Background: a truck's console has an insulating fuse panel behind its steel front and a knee rail ahead of it. Both stand off the sheet by the same distance, and one piece should serve both.

Requirements:
- Distance between the faces: 20 mm, alike within each set, so that neither panel nor rail is bent when it is screwed tight.
- An M6 screw passes through each piece. Tightened fully, it clamps with about 8 kN.
- The rail is a 16 mm square bar, and nothing should stick out beside it.
- The driver's knees push the rail sideways.
- Six pieces for the panel and four for the rail in each truck, so 200 a year.
- Visible, dry, indoors.

A plain tube is all this needs. I turn it from free-cutting bar, which parts off cleanly to an even length of 20, and at 200 a year it runs from bar on a lathe with no special tool. It is zinc-plated because four of the ten are in view.

The outside is 14, so it stays 1 inside each edge of the 16 mm rail. The bore is 6.6, which passes an M6 screw with little sideways play for the knees to work on.

A 0.5 chamfer on the outer edges leaves an end face of 13 by 6.6, about 98 mm². Under 8 kN that is 81 MPa, so the ends don't crush and the screw stays tight. Steel also holds that clamping force over the years, where a plastic spacer would creep.

The model, in build123d:

```python
"""Panel spacer."""

from build123d import *

SPACER_L = 20
PANEL_SPACER = [(6.6, 0), (14, 0, 0.5), (14, SPACER_L, 0.5), (6.6, SPACER_L)]


def chamfered(profile):
    """A turned outline as (radius, z), with its chamfers cut."""
    corners, points = [Vector(p[0] / 2, p[1]) for p in profile], []
    for k, (p, corner) in enumerate(zip(profile, corners)):
        beside = corners[k - 1], corners[(k + 1) % len(corners)]
        size = p[2] if len(p) > 2 else 0
        spots = [corner + (other - corner).normalized() * size for other in beside] if size > 0 else [corner]
        points += [(round(spot.X, 4), round(spot.Y, 4), *[-size] * (size < 0)) for spot in spots]
    return points


def outline(points, plane=Plane.XY):
    """A sketch through corners (x, y) or (x, y, radius)."""
    with BuildSketch(plane) as sketch:
        Polygon(*[p[:2] for p in points], align=None)
        for x, y, radius in (p for p in points if len(p) > 2):
            fillet(sketch.vertices().sort_by_distance((x, y, 0))[0], radius)
    return sketch.sketch


def turned(profile, mode=Mode.ADD):
    revolve(outline(chamfered(profile), Plane.XZ), Axis.Z, mode=mode)


profile = PANEL_SPACER

with BuildPart() as part:
    turned(profile)

result = part.part
```
